A flat steel cover, 188 wide and 1.5 thick with 8 mm edges turned down, bridges the table guides of a dispensing robot. Operators lean on it, and alone it is too soft. Design the part that stiffens it from below.

Measure y from the cover's rear end and depth from its underside.

- The cover is 640 long and screwed to two blocks, at y = 19 and y = 621. Each block is 12 thick.
- 200 N at mid span must not bring the cover down onto the riser feet, which travel 1.5 mm below it, outside 62 mm from the middle.
- Between those feet a saddle travels 12.5 mm below the cover, from y = 40 to 600.
- Two buffers for the saddle stand on the inner face of each block, 32 mm either side of the middle. They are 16 across and 12 long, and their tops are 9.5 mm below the cover.
- The front block has a notch 96 wide and 10 deep. Cover and stiffener draw out forward through it as one piece.
- Needed: 300 a year.

Stiffness has to come from depth, and there are 12.5 mm to the saddle, 10 mm in the notch and 9.5 mm to the buffers. A top hat 9 mm deep uses most of that: 0.5 mm stays free over the buffers, 1 mm in the notch and 3.5 mm over the saddle.

It is folded from 1.2 mm DC01, 70 mm wide over its webs and 94 mm over its brims, so it passes the 96 mm notch with 1 mm each side and stays inside the riser feet. The brims lie flat on the cover for spot welding, which makes the two one closed section.

That section has a second moment of about 5,800 mm⁴, against about 400 for the cover alone. Over 602 mm, 200 N then sinks it 200 x 602³ / (48 x 210,000 x 5,800) = 0.75 mm, half the gap. The bare cover would sink about 10 mm. Over the buffers, at most 18 mm from the screws, the stiffened one sinks only 3 x 0.75 / 602 x 18 = 0.07 mm.

The hat starts at y = 31, 6 mm ahead of the rear block, and runs to the front end. Laser cutting and four bends need no special tool.

The part in CadQuery (millimetres):

```python
"""Strip stiffener. A top hat, spot welded under the cover: 200 N at mid span sinks them 0.8. COVER_T is the hat's own sheet; the cover is 1.5 thick"""

import cadquery as cq

COVER_T = 1.2
DEPTH = 640
HAT_W = 70
HAT_BRIM = 94
HAT_D = 9
END_Y = (19, DEPTH - 19)
END_T = 12


def bends(body, *heights):
    """The lengthwise edges at the hat's corners, at the given heights."""
    return body.edges("|Y").filter(
        lambda e: abs(e.Center().x) < HAT_W / 2 + 0.01
        and any(abs(e.Center().z - z) < 0.01 for z in heights)
    )


t, web, brim = COVER_T, HAT_W / 2 - COVER_T, HAT_BRIM / 2
start = END_Y[0] + END_T

part = (
    cq.Workplane("XZ", origin=(0, start, 0))
    .polyline([
        (brim, 0), (web, 0), (web, t - HAT_D),
        (-web, t - HAT_D), (-web, 0), (-brim, 0),
        (-brim, -t), (-web - t, -t), (-web - t, -HAT_D),
        (web + t, -HAT_D), (web + t, -t), (brim, -t),
    ])
    .close()
    .extrude(-(DEPTH - start))
)

# Sheet bent at each corner: t inside, 2 t outside
part = bends(part, 0, -HAT_D).fillet(2 * t)
part = bends(part, -t, t - HAT_D).fillet(t)

result = part
```
